- Helium-tight housing for a cryopump's crank drive; 1,200 a year.
- Datum: the yoke rod's axis and the underside, z = 0; x points to the motor.
- Motor: shaft at z 61, face at x 54, nose 50 mm, M6 at y ±42, z 33 and 89, O-ring 57 x 2.5.
- Valve plate at z 108: M8 at x -30 and 46, y ±33; 5 mm dowels at (34, -43) and (-18, 43); O-ring 81 x 2.5. A bracket under it has corners at (41, 17) and (25, 33).
- Yoke: 60 mm wide, sweeps z 30 to 92. Rod bushes: one in the valve plate, one here (16 x 12 mm, shut in by an M20 x 1.5 plug with a 21 x 2 O-ring under its head).
- Yoke guide: M4 at (-12.5, ±20).
- Chassis below: M5 at x -28, 2 and 20, y ±40.
- Side rails at y ±50: M6 at x 11 and 46, z 12. Cover posts: M4 at x 7, z 87.
- Pressure: 28 bar, with twice that before yield.

Motor, valve plate, chassis and rails bolt to this housing and it holds 28 bar, so I mill it from one block of 6061-T6, 92 x 100 x 108 mm, with no welds to leak.

The mechanism sits in a round well, 76 mm across and 80 deep, which one round O-ring can seal. Its centre is 8 mm toward the motor from the rod, because the valve gear lies on that side. The bracket's corners reach 37.1 mm from that centre, 0.9 mm short of the wall. The floor at z 28 is 2 mm below the yoke's lowest point.

Pressure tries to split the well with 2.8 x 76 x 80 = 17 kN. The weakest side is pierced by the motor's bore. If half the force passes through the roughly 220 mm² left there, stress is about 40 MPa against 275 MPa yield.

The O-ring grooves for motor and valve plate are 1.9 mm deep, which squeezes the 2.5 mm cord by 24%.

The bush's seat is bored from below and ends at a 1.5 mm shoulder. Reamed dowel holes keep it in line with the rod's upper bush in the valve plate.

The model, in build123d:

```python
"""Crankcase."""

from collections import namedtuple
from build123d import *

Round = namedtuple("Round", "start outside inside", defaults=[()])  # steps up z: (diameter, length) or (diameter, length, end diameter)
Holes = namedtuple("Holes", "kind d depth places along", defaults=[(0, 0, -1)])  # kind: drill, flat, ream, bore or tap
UP = (0, 0, 1)
LEFT = (-1, 0, 0)
ON_FLOOR = (Align.CENTER, Align.CENTER, Align.MIN)
PIPE_8, PIPE_4, PIPE_38 = 9.73, 13.16, 16.66  # R1/8, R1/4 and R3/8 pipe threads, which taper and seal on PTFE tape: drawn parallel
PITCH = {3: 0.5, 4: 0.7, 5: 0.8, 6: 1, 8: 1.25, 20: 1.5, PIPE_8: 0.907, PIPE_4: 1.337, PIPE_38: 1.337}


def grid(xs, ys, zs):
    return [(x, y, z) for x in xs for y in ys for z in zs]


CASE_H = 89
MOTOR_Z = 150
PLATE_Z = 197
BUSH_SEAT = 26.5
CRANKCASE, CRANKCASE_X, WELL_D, WELL_DEPTH, NOSE_D = (92, 100, PLATE_Z - CASE_H), 8, 76, 80, 50
MOTOR_X = CRANKCASE_X + CRANKCASE[0] / 2
GROOVE_W = 3.4
GROOVE_DEPTH = 1.9
WELL_RING = 80
MOTOR_RING = 56
PLATE_SCREWS = grid([CRANKCASE_X - 38, CRANKCASE_X + 38], [-33, 33], [0])
PLATE_DOWELS, DOWEL_DEPTH = [(CRANKCASE_X - 26 * s, 43 * s, 0) for s in (-1, 1)], 10  # they line up the yoke's two bushes
GUIDE_SCREWS = grid([-12.5], [-20, 20], [0])
MOTOR_SCREWS = grid([-42, 42], [-28, 28], [0])
CHASSIS_SCREWS, BULKHEAD_SCREWS = grid([-28, 20], [-40, 40], [0]), grid([2], [-40, 40], [0])
COVER_SCREW_X = 7
COVER_SCREW_Z = 176
RAIL_Z = 101
RAIL_XS = (11, 46)
CRANKCASE_HOLES = [Holes("flat", WELL_D, WELL_DEPTH, [(CRANKCASE_X, 0, CRANKCASE[2])]), Holes("tap", 8, 15, [(x, y, CRANKCASE[2]) for x, y, _ in PLATE_SCREWS]),
                   Holes("ream", 4.98, DOWEL_DEPTH, [(x, y, CRANKCASE[2]) for x, y, _ in PLATE_DOWELS]),
                   Holes("bore", 16, BUSH_SEAT, [(0, 0, 0)], UP), Holes("drill", 11, CRANKCASE[2] - WELL_DEPTH, [(0, 0, 0)], UP),
                   Holes("flat", 25.4, 1.5, [(0, 0, 0)], UP), Holes("tap", 20, 10.5, [(0, 0, 0)], UP),
                   Holes("tap", 5, 12, CHASSIS_SCREWS + BULKHEAD_SCREWS, UP), Holes("bore", NOSE_D, 18, [(MOTOR_X, 0, MOTOR_Z - CASE_H)], LEFT),
                   Holes("tap", 6, 12, [(MOTOR_X, y, MOTOR_Z - CASE_H + z) for y, z, _ in MOTOR_SCREWS], LEFT)]
CRANKCASE_TAPS = [Holes("tap", 4, 11, [(x, y, CRANKCASE[2] - WELL_DEPTH) for x, y, _ in GUIDE_SCREWS]),
                  *[Holes("tap", 4, 7, [(COVER_SCREW_X, s * CRANKCASE[1] / 2, COVER_SCREW_Z - CASE_H)], (0, -s, 0)) for s in (-1, 1)],
                  *[Holes("tap", 6, 14, grid(RAIL_XS, [s * CRANKCASE[1] / 2], [RAIL_Z - CASE_H]), (0, -s, 0)) for s in (-1, 1)]]


def outline(start, steps):
    """Corners (diameter, z) of a row of steps."""
    points = []
    for d, length, *taper in steps:
        points += [p for p in ((d, start), (taper[0] if taper else d, start + length)) if p not in points[-1:]]
        start += length
    return points


def revolved(points):
    with BuildPart() as body:
        with BuildSketch(Plane.XZ):
            Polygon(*points, align=None)
        revolve(axis=Axis.Z)
    return body.part


def turned(shape):
    outside = [(d / 2, z) for d, z in outline(shape.start, shape.outside)]
    inside = [(d / 2, z) for d, z in outline(shape.start, shape.inside)] or [(0, shape.start), (0, outside[-1][1])]
    return revolved(outside + inside[::-1])


def drill(table):
    """Cuts a table of holes in the part being built; a tap drill runs three pitches past its thread."""
    for row in table:
        with Locations(*[Plane(p, z_dir=row.along).location for p in row.places]):
            Cylinder(row.d / 2, row.depth, align=ON_FLOOR, mode=Mode.SUBTRACT)
            if row.kind == "tap":
                Cylinder(round(row.d - PITCH[row.d], 1) / 2, row.depth + 3 * PITCH[row.d], align=ON_FLOOR, mode=Mode.SUBTRACT)


def face_groove(bore):
    return turned(Round(-GROOVE_DEPTH, [(bore + 2 * GROOVE_W, GROOVE_DEPTH)], [(bore, GROOVE_DEPTH)]))


with BuildPart() as case:
    with Locations((CRANKCASE_X, 0, 0)):
        Box(*CRANKCASE, align=ON_FLOOR)
    drill(CRANKCASE_HOLES + CRANKCASE_TAPS)
    with Locations((CRANKCASE_X, 0, CRANKCASE[2])):
        add(face_groove(WELL_RING), mode=Mode.SUBTRACT)
    with Locations(Pos(MOTOR_X, 0, MOTOR_Z - CASE_H) * Rot(0, 90, 0)):
        add(face_groove(MOTOR_RING), mode=Mode.SUBTRACT)

result = case.part
```
